- This part joins a bought swivel caster to the end of a robot's suspension arm.
- Datum: the swivel axis.
- Caster: top plate 84 x 84 mm, four M8 threads on a 64 mm square, 8 mm deep. Its wheels trail 22 mm from the axis.
- Arm: a 12 mm S355 plate standing on edge, centred over the axis and ending 15 mm beyond it. Its lower edge can be cut to suit.
- Load: up to 1.9 kN from the caster, with the robot loaded and braking.
- The screws are driven from above, beside the arm.
- 120 a year, for dry floors indoors.

An arm on edge offers a strip only 12 mm wide, and the caster wants a 64 mm square of screws. A flat plate welded under the arm makes the change.

It is 92 x 92 mm, 4 mm larger than the caster all round, with 10 mm corners and four 9 mm holes. I cut it from the arm's own 12 mm S355, so one sheet serves both. The screws stand 26 mm out from the arm's faces. With the caster turned across the arm, its wheels bear 22 mm to one side, and the two screws there take 1900 x (32 + 22) / 64 = 1600 N. The arm ends 15 mm beyond the axis, so it backs only 46 + 15 = 61 mm of the plate's length. Over that length 1600 x 0.026 = 41.6 N m bends the plate with 28 MPa, far below the 355 MPa at which S355 yields. An M8 head leaves 19 mm to the arm, enough for a key.

The holes are drilled, and the plate is zinc plated together with the arm after welding.

The model, in build123d:

```python
"""Caster pad. Welded under the arm's nose."""

from build123d import *

CASTER_SCREWS = 64
ARM_T = 12
CASTER_PAD = 92
CLEAR = {3: 3.4, 4: 4.5, 5: 5.5, 6: 6.6, 8: 9, 10: 11}
CORNERS = [(-1, -1), (1, -1), (-1, 1), (1, 1)]


def grid(dx, dy):
    return [(sx * dx / 2, sy * dy / 2) for sx, sy in CORNERS]


with BuildPart() as pad:
    with BuildSketch():
        RectangleRounded(CASTER_PAD, CASTER_PAD, 10)
    extrude(amount=ARM_T)
    with Locations(*grid(CASTER_SCREWS, CASTER_SCREWS)):
        Hole(CLEAR[8] / 2)

result = pad.part
```
